We need the cross member that houses both track drives at the stern of a tracked robot. Measure from the robot's middle, along the drive axis.

- It passes through both sides of a welded aluminium hull, whose outer faces are at ±200 mm. We cut the holes to suit, up to 160 mm. It also closes the hull's lower rear corner: the belly and the stern panel end on it and are welded to it, so only its top and front lie inside.
- A motor of 118 mm diameter lies on each side, from 25 to 210 mm.
- Each drive's bearing housing has a 152 mm flange, 12 mm thick, that seats at ±218 mm. Its 121.5 mm spigot reaches in to 210 mm. Six 9 mm holes lie on a 137 mm circle.
- Each motor's leads form a bundle 20 mm across and leave upward near the middle.

Each track pulls with 2.0 kN and may carry 1.8 kN of weight, both 64 mm outside the flange seat, with 293 N m of torque. Mud and rain reach the outside. 40 a year.

The bolt circle sets the wall, since the loads barely stress the tube. At the hull side they bend it with 2.7 kN × 82 mm = 221 N m, which is about 1 MPa.

I use 6061-T6 tube, 152.4 mm outside with a 15.9 mm wall. It welds to the hull, and its 120.65 mm bore clears the motors by 1.3 mm all round at nominal size. The wall of extruded tube may be 10% off, or 1.6 mm, which can use that up. So we take only tube whose bore passes a plug of 119 mm, 185 mm long, from each end, and centre the ends on the bore for turning. A plug of 121.5 mm must not enter: a wall 10% thin would open the bore to 123.8 mm and leave no metal for the 122 mm seats. Round either end the wall may vary by 1.5 mm at most, which puts the bore 0.75 mm off centre. Six M8 threads, 16 mm deep, in each end then keep 3.5 mm of metal on the inside and at least 2.9 mm on the outside.

Only the ends need turning: faced to 436 mm overall, and bored to 122 mm for 9 mm. That leaves the spigots 0.25 mm all round, because the tube is welded after boring and may pull slightly out of round.

Two 24 mm holes on top, 15 mm either side of the middle, let the leads out between the motors, with room for a grommet in each.

The part in build123d (millimetres):

```python
"""Stern tube. z runs along the drive axis from the robot's middle, and y is up."""

import math
from build123d import *

def sin(degrees):
    return math.sin(math.radians(degrees))


def cos(degrees):
    return math.cos(math.radians(degrees))


def polar(radius, degrees, about=(0, 0)):
    return about[0] + radius * cos(degrees), about[1] + radius * sin(degrees)


def circle_of(count, diameter, start=0, about=(0, 0)):
    return [polar(diameter / 2, start + 360 * k / count, about) for k in range(count)]


PITCH = {3: 0.5, 4: 0.7, 5: 0.8, 6: 1, 8: 1.25, 10: 1.5, 12: 1.75}
LEAD_IN = 0.5  # chamfer on shaft ends and bore mouths
STERN_TUBE_D, STERN_TUBE_WALL, STERN_TUBE_HALF, STERN_TUBE_SEAT = 152.4, 15.875, 218, 122
STERN_TUBE_SCREWS = circle_of(6, 137, 30)
CABLE_BORE, STERN_TUBE_PORTS = 24, [(-15, 0), (15, 0)]  # motor leads
TRACK_MOTOR_X = 210


def facing(origin, out, across):
    """A frame at origin whose z points along out and whose x along across."""
    return Plane(origin, across, out).location


def top(z):
    return Pos(0, 0, z)


def under(z):
    """A frame on a face that looks toward -z; it turns a spot's y over."""
    return Pos(0, 0, z) * Rot(180, 0, 0)


def chamfered(profile):
    """The points (diameter, z) of a profile whose corners are (diameter, z) or (diameter, z, chamfer)."""
    points = []
    for before, here, after in zip(profile[-1:] + profile, profile, profile[1:] + profile[:1]):
        corner = Vector(here[0] / 2, here[1])
        points += [corner + (Vector(n[0] / 2, n[1]) - corner).normalized() * here[2] for n in (before, after)] if len(here) > 2 else [corner]
    return [(2 * p.X, p.Y) for p in points]


def turned(*profile, frame=Location(), spots=((0, 0),), mode=Mode.ADD):
    solid = Solid.revolve(Face(Wire.make_polygon([(d / 2, 0, z) for d, z in chamfered(profile)])), 360, Axis.Z)
    add([frame * Pos(*spot) * solid for spot in spots], mode=mode)


def bored(frame, spots, *wall):
    """Holes that enter a frame's plane; wall lists (diameter, depth) from the mouth inward."""
    profile = [(0, -wall[0][1]), *[(d, -depth, *edge) for d, depth, *edge in wall]] + ([(0, -wall[-1][1])] if wall[-1][0] else [])
    turned(*profile, frame=frame, spots=spots, mode=Mode.SUBTRACT)


def drilled(frame, spots, d, depth):
    bored(frame, spots, (d, 0), (d, depth))


def tapped(frame, spots, d, depth, run_out=2):
    """A blind thread, drilled deeper by its run-out, in pitches."""
    core, floor = round(d - PITCH[d], 1), depth + run_out * PITCH[d]
    bored(frame, spots, (d, 0), (d, depth), (core, depth), (core, floor), (0, floor + 0.3 * core))


STERN_TUBE_TOP = facing((0, STERN_TUBE_D / 2, 0), (0, 1, 0), (0, 0, 1))

half, inside = STERN_TUBE_HALF, STERN_TUBE_D - 2 * STERN_TUBE_WALL
seat = half - TRACK_MOTOR_X + 1
with BuildPart() as tube:
    turned((STERN_TUBE_SEAT, -half, LEAD_IN), (STERN_TUBE_D, -half), (STERN_TUBE_D, half), (STERN_TUBE_SEAT, half, LEAD_IN),
           (STERN_TUBE_SEAT, half - seat), (inside, half - seat), (inside, seat - half), (STERN_TUBE_SEAT, seat - half))
    for end in (top(half), under(-half)):
        tapped(end, STERN_TUBE_SCREWS, 8, 16)
    drilled(STERN_TUBE_TOP, STERN_TUBE_PORTS, CABLE_BORE, STERN_TUBE_WALL + 3)

result = tube.part
```
